This cover closes a vane motor from above and hangs it, with a log grapple below, from the boom. Datum: centre of the stator ring's top; x points to the tractor.

- Ring 113 mm across; eight M8 screws from below, 62.5 mm out.
- Motor: four ramps, 40 mm out at 45, 135, 225 and 315° from x, fed in opposite pairs; the bottom cover joins those at 45 and 225°. A 6 mm dowel stands 7.5 mm out of the ring at y = 46 mm.
- A guard stands on the flange on 11 mm feet, held by two M6 × 20 screws at y = ±63.5 mm. An M6 grease nipple, from −y, feeds the hanging eye.
- Shaft: 40 mm up to 24 mm, seals at 5.5 and 19.5 mm; then a 30 mm journal to 51 mm, in a 34 × 15 mm bush. It takes jaw oil at 12.5 and 30 mm.
- Four G 1/4 hoses with 17 mm hexagon nuts come from −x: two for the jaws, two for the motor.
- It hangs on a 30 mm bolt along x, 86 mm up, in 34 mm bushes between cheeks 52 mm apart. Side swing must end at 25° in a window, 52 mm along y and 32 along x, in a plate 38 to 46 mm above the bolt.

Load 7.6 kN, oil 180 bar, 300 a year, outdoors.

Flange, oil ports and hanging eye belong in one body: every joint between them would have to hold 180 bar or the load. Milling it from solid would waste most of the block, so it is sand-cast in ductile iron, with 1 to 2° of draft and 2 mm of stock on the faces that are machined.

The eye is 50 mm wide between the 52 mm cheeks, with 9 mm of iron round the bushes at its rims. A horn on its crown, 30 mm wide, reaches up through the window. Its flanks lean so that they stand upright at 25° and land flat on the window's ends.

The port block has a milled face at x = −40 mm. Its ports are 22 mm apart, because a 17 mm hexagon is 19.6 mm over its corners. That leaves at most 5 mm between two nuts, and each jaw of a 17 mm spanner is about 9 mm wide, so the spanner's handle must lie along y. On plain adaptors, with a 6 mm hexagon, its lower jaw would then strike the flange: it reaches down to 31 − 8.5 − 9 = 13.5 mm, and the flange is 17 mm high. So the designer of the adaptors and hoses is asked for a hexagon 24 mm long, and for hoses that start 18 mm farther out. With washer, hexagon, nipple and the nut's end, the nuts then reach 40 + 2 + 24 + 11 + 4 = 81 mm out, 10 mm past the flange's edge, which is room for a spanner about 7 mm thick. Adaptors and hoses go on one by one from one side, each adaptor with a deep socket at most 24 mm across, which clears the flange and the nut beside it. To renew an inner hose, the outer one beside it and its adaptor come off first. Two drillings lead down to the motor, one to a groove between the shaft's seals, one to the chamber above them.

Shaft bore and bush seat are machined on one axis, and the bore is honed for the seals.

The model, in CadQuery:

```python
"""Top cover."""

import math
import cadquery as cq

NOSE_Z = 1109  # upper swing pin, along y
LINK_DROP = 100  # down to the lower swing pin, along x
STATOR_Z = 883  # underside of the stator ring
SWING_SIDE = 25
LEAD_IN = 1  # chamfer on bores and shaft ends
M6 = (6, 1)
M8 = (8, 1.25)
G14 = (13.16, 1.337)  # G 1/4 port thread, ISO 228
OIL_D = 6
SWING_BUSH_OD = 34
RING_D, RING_H, SPIGOT_H = 113, 40, 2
TIE_SCREWS = 8
TIE_R = 62.5
FACE_SEAL_R, GALLERY_W, FACE_SEAL_DEPTH, GALLERY_DEPTH = 53, 3, 1.5, 3
KIDNEY_R, KIDNEY_AT, KIDNEY_HALF, TRANSFER_R = 40, 135, 19.5, 47.5  # each port feeds two opposite ramps
DOWEL_L = 55
DOWEL_R = 46
DOWEL_CLEAR = 6.2
SHAFT_D = 40
JOURNAL_D = 30
UPPER_BUSH_OD = 34
UPPER_BUSH_L = 15
SWIVEL_SEALS = (45.5, 59.5)
SWIVEL_LEAD = 3
PORT_TAP = 12
TOP_D, TOP_FLANGE_H, DRAFT, CAST_STOCK, CAST_R = 142, 17, 1, 2, 3  # top cover, from the ring's top
BLOCK_X, BLOCK_W, BLOCK_H, PORT_H, PORT_PITCH, PORT_DEEP = (-40, 5), 96, 44, 31, 22, 17
CHAMBER_H = 35
SWIVEL_D = 53
SWIVEL_W = 5
FEED_X = -22
RISER_X = -23
RISER_TAP = 8
SEAL_BOSS_D, SEAL_BOSS_H = 62, 40  # the wall over the swivel groove and round the chamber, between port block and hanger
HANGER_W, HANGER_R, HANGER_FOOT, BAND_W, BAND_R = 50, 26, 42, 26, 22
HORN_W, HORN_H, HORN_ROOT, HORN_FLANK, HORN_R, HORN_DRAFT = 30, 52, 19, 26, 2, 2  # a horn on the hanger's crown ends the side swing, flat on the ends of a window in the yoke
RIB_W, RIB_X = 38, 55
FOOT_T = 11
GUARD_SCREW_Y = 63.5
GUARD_SCREW_L = 20
X, Y, Z = cq.Vector(1, 0, 0), cq.Vector(0, 1, 0), cq.Vector(0, 0, 1)


def tan(angle):
    return math.tan(math.radians(angle))


def polar(r, angle, about=(0, 0)):
    return about[0] + r * math.cos(math.radians(angle)), about[1] + r * math.sin(math.radians(angle))


def along(start, angle, x=None, y=None):
    """Where the line from start at this angle reaches x, or y."""
    return (x, start[1] + (x - start[0]) * tan(angle)) if y is None else (start[0] + (y - start[1]) / tan(angle), y)


def turn(*profile, start=(0, 0, 0), way=Z):
    """Revolves a half section (radius, height) about the axis from start."""
    body = cq.Workplane("XZ").polyline(profile).close().revolve(360, (0, 0, 0), (0, 1, 0))
    return cq.Workplane(obj=body.val().moved(cq.Plane(origin=start, normal=way).location))


def groove(d0, d1, z0, z1):
    return turn((d0 / 2, z0), (d1 / 2, z0), (d1 / 2, z1), (d0 / 2, z1))


def drill(start, way, d, depth, flat=False):
    """A drilled hole, with the drill's 140 degree point."""
    return turn((0, 0), (d / 2, 0), (d / 2, depth), (0, depth + (0 if flat else d / 2 * tan(20))), start=start, way=way) if not flat else turn((0, 0), (d / 2, 0), (d / 2, depth), (0, depth), start=start, way=way)


def tap_drill(thread):
    return round(thread[0] - thread[1] + 0.001, 1)


def tap(start, way, thread, depth, drilled=None, flat=False):
    """A tapped hole; the tap drill runs two pitches on."""
    return drill(start, way, thread[0], depth, flat=True).union(
        drill(start, way, tap_drill(thread), drilled or depth + 2 * thread[1], flat)
    )


TIES = [polar(TIE_R, (k + 0.5) * 360 / TIE_SCREWS) for k in range(TIE_SCREWS)]
DOWEL_DEPTH = (DOWEL_L - RING_H) / 2 + 1
UPPER_BUSH_Z = CHAMBER_H + UPPER_BUSH_L
HANGER_Z = NOSE_Z - LINK_DROP - STATOR_Z - RING_H
SWIVEL_Z = sum(SWIVEL_SEALS) / 2
SWIVEL_GROOVE_Z = [SWIVEL_Z - RING_H + side * SWIVEL_W / 2 for side in (-1, 1)]
PORTS_Y = [(k - 1.5) * PORT_PITCH for k in range(4)]  # turn, close, open, turn back; only opening puts pressure on the shaft's top


def arc_slot(r, start, end):
    """A gallery along an arc, with round ends."""
    w = GALLERY_W / 2
    middle = (start + end) / 2
    return (
        cq.Workplane("XY")
        .moveTo(*polar(r + w, start))
        .threePointArc(polar(r + w, middle), polar(r + w, end))
        .threePointArc(polar(w, end + 90, polar(r, end)), polar(r - w, end))
        .threePointArc(polar(r - w, middle), polar(r - w, start))
        .threePointArc(polar(w, start - 90, polar(r, start)), polar(r + w, start))
        .close()
        .extrude(GALLERY_DEPTH)
    )


def galleries(first, *feeds):
    """Kidneys over two opposite ramps and the groove that joins them, anticlockwise from the angle first; further kidneys at the angles feeds."""
    cut = arc_slot(TRANSFER_R, first, first + 180)
    for angle in (first, first + 180, *feeds):
        cut = cut.union(arc_slot(KIDNEY_R, angle - KIDNEY_HALF, angle + KIDNEY_HALF))
    for angle in (first, first + 180):
        cut = cut.union(
            cq.Workplane("XY")
            .transformed(rotate=(0, 0, angle))
            .center((KIDNEY_R + TRANSFER_R) / 2, 0)
            .rect(TRANSFER_R - KIDNEY_R, GALLERY_W)
            .extrude(GALLERY_DEPTH)
        )
    return cut


def upright(r, width):
    """A plate across x with a round head at the swing pin and drafted flanks down to the flange."""
    rise = HANGER_Z - TOP_FLANGE_H
    foot = r + rise * tan(DRAFT)
    touch = math.degrees(math.acos(r / math.hypot(foot, rise)) - math.atan2(rise, foot))  # where the flank meets the head
    y, z = polar(r, touch, (0, HANGER_Z))
    return (
        cq.Workplane("YZ", origin=(-width / 2, 0, 0))
        .moveTo(-foot, TOP_FLANGE_H)
        .lineTo(foot, TOP_FLANGE_H)
        .lineTo(y, z)
        .threePointArc((0, HANGER_Z + r), (-y, z))
        .close()
        .extrude(width)
    )


def hanger_casting():
    """Two rims with a sunk band between them."""
    tip = HANGER_Z + HANGER_R + 1
    out, inside, slope = HANGER_W / 2 + CAST_STOCK, BAND_W / 2, (tip - TOP_FLANGE_H) * tan(DRAFT)
    rim = (
        cq.Workplane("XZ", origin=(0, 2 * HANGER_R, 0))
        .polyline([(inside - slope / 2, TOP_FLANGE_H), (out + slope / 2, TOP_FLANGE_H), (out - slope / 2, tip), (inside + slope / 2, tip)])
        .close()
        .extrude(4 * HANGER_R)
        .intersect(upright(HANGER_R, 2 * HANGER_W))
    )
    hanger = upright(BAND_R, BAND_W + 4).union(rim).union(rim.mirror("YZ"))
    corners = cq.selectors.BoxSelector(
        (-BAND_W / 2 - 2, -BAND_R - 2, TOP_FLANGE_H - 1),
        (BAND_W / 2 + 2, BAND_R + 2, HANGER_Z + BAND_R + 1),
        boundingbox=True,
    )
    return hanger.edges(corners).edges("not |X").fillet(CAST_R * 0.7)


def horn_casting():
    flank = polar(HORN_FLANK, SWING_SIDE, (0, HANGER_Z))  # at the stop, this flank stands upright
    knee, crown = along(flank, 90 + SWING_SIDE, x=HORN_ROOT), along(flank, 90 + SWING_SIDE, y=HANGER_Z + HORN_H)
    top = HORN_W / 2 - (HORN_H + 1) * tan(HORN_DRAFT)
    sides = (
        cq.Workplane("XZ", origin=(0, HANGER_R, 0))
        .polyline([(-HORN_W / 2, HANGER_Z), (HORN_W / 2, HANGER_Z), (top, HANGER_Z + HORN_H + 1), (-top, HANGER_Z + HORN_H + 1)])
        .close()
        .extrude(2 * HANGER_R)
    )
    return (
        cq.Workplane("YZ", origin=(-HORN_W, 0, 0))
        .polyline([(-HORN_ROOT - 1, HANGER_Z), (HORN_ROOT + 1, HANGER_Z), knee, crown, (-crown[0], crown[1]), (-knee[0], knee[1])])
        .close()
        .extrude(2 * HORN_W)
        .edges("|X")
        .edges(">Z")
        .fillet(HORN_R)
        .intersect(sides)
    )


def rib_casting():
    rise = BLOCK_H - TOP_FLANGE_H
    slope = (
        cq.Workplane("XZ", origin=(0, RIB_W, 0))
        .polyline([(-1, TOP_FLANGE_H), (RIB_X - 1, TOP_FLANGE_H), (RIB_X - 1 - rise, BLOCK_H), (-1, BLOCK_H)])
        .close()
        .extrude(2 * RIB_W)
    )
    return (
        cq.Workplane("XY", origin=(RIB_X / 2, 0, TOP_FLANGE_H))
        .rect(RIB_X, RIB_W)
        .extrude(rise, taper=DRAFT)
        .intersect(slope)
    )


def top_cover_casting():
    """As cast, with stock under the flange, on the port face and on both faces of the hanger."""
    base = -SPIGOT_H - CAST_STOCK
    flange = (
        cq.Workplane("XY", origin=(0, 0, base))
        .circle(TOP_D / 2)
        .extrude(TOP_FLANGE_H - base, taper=DRAFT)
        .faces(">Z")
        .edges()
        .fillet(CAST_R / 2)
    )
    block = (
        cq.Workplane("XY", origin=((sum(BLOCK_X) - CAST_STOCK) / 2, 0, TOP_FLANGE_H))
        .sketch()
        .rect(BLOCK_X[1] - BLOCK_X[0] + CAST_STOCK, BLOCK_W)
        .vertices()
        .fillet(CAST_R)
        .finalize()
        .extrude(BLOCK_H - TOP_FLANGE_H, taper=DRAFT)
    )
    boss = (
        cq.Workplane("XY", origin=(0, 0, TOP_FLANGE_H))
        .circle(SEAL_BOSS_D / 2)
        .extrude(SEAL_BOSS_H - TOP_FLANGE_H, taper=DRAFT)
    )
    casting = flange.union(block).union(boss).union(hanger_casting()).union(horn_casting()).union(rib_casting())
    foot = casting.faces("|Z").faces(">Z[1]").val().innerWires()[0]
    return casting.newObject(foot.Edges()).fillet(CAST_R * 0.8)


PORT_LEDGE = TOP_FLANGE_H + CAST_R  # the port face is milled from here up
RIM_R = TOP_D / 2 - CAST_STOCK * tan(DRAFT) - 0.5  # the flange's faced rim is chamfered from here out
DOME_Z = UPPER_BUSH_Z + 3  # the bore's roof, over the shaft


def top_cover_turned():
    r, bore, seat, dome = RING_D / 2, SHAFT_D / 2, UPPER_BUSH_OD / 2, JOURNAL_D / 2 + 0.5
    low, high = SWIVEL_GROOVE_Z  # the upper seal passes over both its edges
    return (
        top_cover_casting()
        .cut(cq.Workplane("XY", origin=(0, 0, -SPIGOT_H)).circle(TOP_D).extrude(-2 * CAST_STOCK))
        .cut(turn((0, -SPIGOT_H), (r + 0.5, -SPIGOT_H), (r, 0.5 - SPIGOT_H), (r, 0), (bore + LEAD_IN, 0), (bore, SWIVEL_LEAD), (bore, CHAMBER_H), (seat + 0.5, CHAMBER_H), (seat, CHAMBER_H + 0.5),
                  (seat, UPPER_BUSH_Z), (dome, UPPER_BUSH_Z), (dome, DOME_Z), (0, DOME_Z)))
        .cut(turn((0, low - LEAD_IN), (bore, low - LEAD_IN), (bore + LEAD_IN, low), (SWIVEL_D / 2, low), (SWIVEL_D / 2, high), (bore + LEAD_IN, high), (bore, high + LEAD_IN), (0, high + LEAD_IN)))
    )


cover = top_cover_turned()
milled = cq.Workplane("XY").box(TOP_D, TOP_D, TOP_D, centered=(False, True, False))
for corner in ((BLOCK_X[0] - TOP_D, 0, PORT_LEDGE), (-HANGER_W / 2 - TOP_D, 0, HANGER_FOOT), (HANGER_W / 2, 0, HANGER_FOOT)):
    cover = cover.cut(milled.translate(corner))
cover = cover.cut(turn((RIM_R, -SPIGOT_H), (RIM_R + SPIGOT_H, -SPIGOT_H), (RIM_R + SPIGOT_H, 0)))

# the face that closes the ring
cover = cover.cut(groove(2 * FACE_SEAL_R - GALLERY_W, 2 * FACE_SEAL_R + GALLERY_W, 0, FACE_SEAL_DEPTH))
cover = cover.cut(galleries(KIDNEY_AT, 360 - KIDNEY_AT))  # a kidney at each feed, so that no vane can shut it
cover = cover.cut(drill((0, DOWEL_R, 0), Z, DOWEL_CLEAR, DOWEL_DEPTH))

for tie in TIES:
    cover = cover.cut(drill((*tie, -SPIGOT_H), Z, M8[0], SPIGOT_H + PORT_LEDGE))  # tapped through
for y in PORTS_Y:  # adaptors with a 24 mm hexagon bring the hose nuts out past the flange
    cover = cover.cut(tap((BLOCK_X[0], y, PORT_H), X, G14, PORT_TAP, PORT_DEEP))
for y in (PORTS_Y[0], PORTS_Y[3]):  # the motor's ports lead down to two ramps
    cover = cover.cut(drill((FEED_X, y, 0), Z, OIL_D, PORT_H))
cover = cover.cut(tap((RISER_X, PORTS_Y[1], 0), Z, M6, RISER_TAP, PORT_H))  # into the swivel groove; plugged from below
cover = cover.cut(drill((BLOCK_X[0], PORTS_Y[2], PORT_H), X, OIL_D, -BLOCK_X[0] - SHAFT_D / 4))  # into the chamber over the upper seal
for side in (1, -1):
    cover = cover.cut(tap((0, side * GUARD_SCREW_Y, TOP_FLANGE_H), -Z, M6, GUARD_SCREW_L - FOOT_T + 2))
a, end = SWING_BUSH_OD / 2, HANGER_W / 2
cover = cover.cut(turn((0, -end), (a + LEAD_IN, -end), (a, LEAD_IN - end), (a, end - LEAD_IN), (a + LEAD_IN, end), (0, end), start=(0, 0, HANGER_Z), way=X))
cover = cover.cut(drill((0, -BAND_R - 1, HANGER_Z), Y, M6[0], BAND_R - SWING_BUSH_OD / 4, flat=True))

result = cover
```
